A robot's cable conduit enters a hood through a slot that is open at the bottom, so that the hood can be lifted off the wiring. This part holds the conduit's fitting in that slot from inside. Sizes are from the fitting's axis.

- Fitting: M25 x 1.5, with 14 mm of thread and a 34 mm shoulder outside.
- Hood wall: 8 mm thick. The slot is 26 mm wide and ends 13 mm above the axis.
- The flat iron seat on which the hood stands lies 22 mm below.
- Room inside: 18 mm to the nearest side wall, 21 mm to the roof.
- The part closes the slot against welding spatter.
- The fitting must tighten with nobody holding the part.
- 400 a year.

It has to be a nut and a shutter in one. A plain round nut would turn with the fitting and leave the slot's lower end open.

I cut it from 5 mm S235 sheet by laser, tap it M25 x 1.5 and zinc it. The wall takes 8 mm of the 14 mm thread and the nut 5, so 1 mm stands through.

The plate is 33 mm wide and reaches 16.5 mm above the axis, which covers the slot by 3.5 mm at both sides and at the top. Its straight foot ends 0.3 mm above the seat. That closes the slot downward, and after about a degree of turn a corner of the foot meets the iron and holds the nut still. The top corners are rounded at 15.5 mm.

The model, in CadQuery:

```python
"""Slot nut."""

import cadquery as cq

J1_MOTOR_Z = 303
HOOD_GLAND = (-95, J1_MOTOR_Z + 22)
GLAND_THREAD = 25
SLOT_NUT, SLOT_NUT_T = 33, 5  # the fitting draws it against the wall, where it shuts the slot

half, foot = SLOT_NUT / 2, J1_MOTOR_Z - HOOD_GLAND[1] + 0.3

nut = (
    cq.Workplane("XY")
    .moveTo(0, (half + foot) / 2)
    .rect(SLOT_NUT, half - foot)
    .extrude(SLOT_NUT_T)
    .edges("|Z and <Y")
    .fillet(1)
    .edges("|Z and >Y")
    .fillet(half - 1)
)

# conduit fitting
nut = nut.faces(">Z").workplane(origin=(0, 0, SLOT_NUT_T)).hole(GLAND_THREAD)

result = nut
```
